This piece stands on a carriage and joins a lift in front of it to two braces behind. From the middle of its lower edge, the lift's flat back is 172 mm wide, rises to 347 mm, and has M8 threads 15 mm deep at x ±56, heights 47, 184 and 321 mm. The braces are 16 mm thick and centred on x ±80, with M6 threads 14 mm deep at heights 45, 140, 235 and 330 mm. When a runaway carriage hits its stop, lift and load pull the upright's top forward with a moment of about 1,000 N m. The track's covers are 210 mm wide, and 120 uprights are built each year.

Lift and braces are screwed on from opposite sides, and the lift's back covers the braces' screws. Their heads must therefore disappear completely. M6 heads sink 7 mm into the front face, and M8 heads sink 9 mm into the back.

A thickness of 16 mm leaves 9 mm under the M6 heads and 7 mm under the M8 heads. M6 × 20 screws then enter the braces by 11 mm, and M8 × 20 screws enter the lift by 13 mm.

The load is modest for M8 screws: 1,000 N m over the 321 mm to the upper ones is 3.1 kN for the pair. What matters is a flat seat, so I mill the plate from 6061 and counterbore it from both faces.

It is 348 mm high, which backs the lift's body right to its top, and 206 mm wide, inside the track's 210 mm.

The part in CadQuery (millimetres):

```python
"""Upright."""

import cadquery as cq

CLEARANCE = {3: 3.4, 4: 4.5, 5: 5.5, 6: 6.6, 8: 9}  # ISO 273, medium
COUNTERBORE = {5: 9.5, 6: 11, 8: 15}
DECK_W = 206
UPRIGHT_T = 16
UPRIGHT_H = 348
UPRIGHT_SINK = 9
GUSSET_X = 80
GUSSET_BACK_Z = (45, 140, 235, 330)
BRACKET_SINK = 7
LIFT_SCREWS = [(x, z) for x in (-56, 56) for z in (47, 184, 321)]
UPRIGHT_GUSSET_SCREWS = [(z, x) for x in (-GUSSET_X, GUSSET_X) for z in GUSSET_BACK_Z]

upright = (
    cq.Workplane("XY")
    .box(DECK_W, UPRIGHT_T, UPRIGHT_H, centered=(True, False, False))
    .copyWorkplane(cq.Workplane("XZ"))
    .pushPoints(LIFT_SCREWS)
    .cboreHole(CLEARANCE[8], COUNTERBORE[8], UPRIGHT_SINK)
    .copyWorkplane(cq.Workplane("ZX", origin=(0, UPRIGHT_T, 0)))
    .pushPoints(UPRIGHT_GUSSET_SCREWS)
    .cboreHole(CLEARANCE[6], COUNTERBORE[6], BRACKET_SINK)
)

result = upright
```
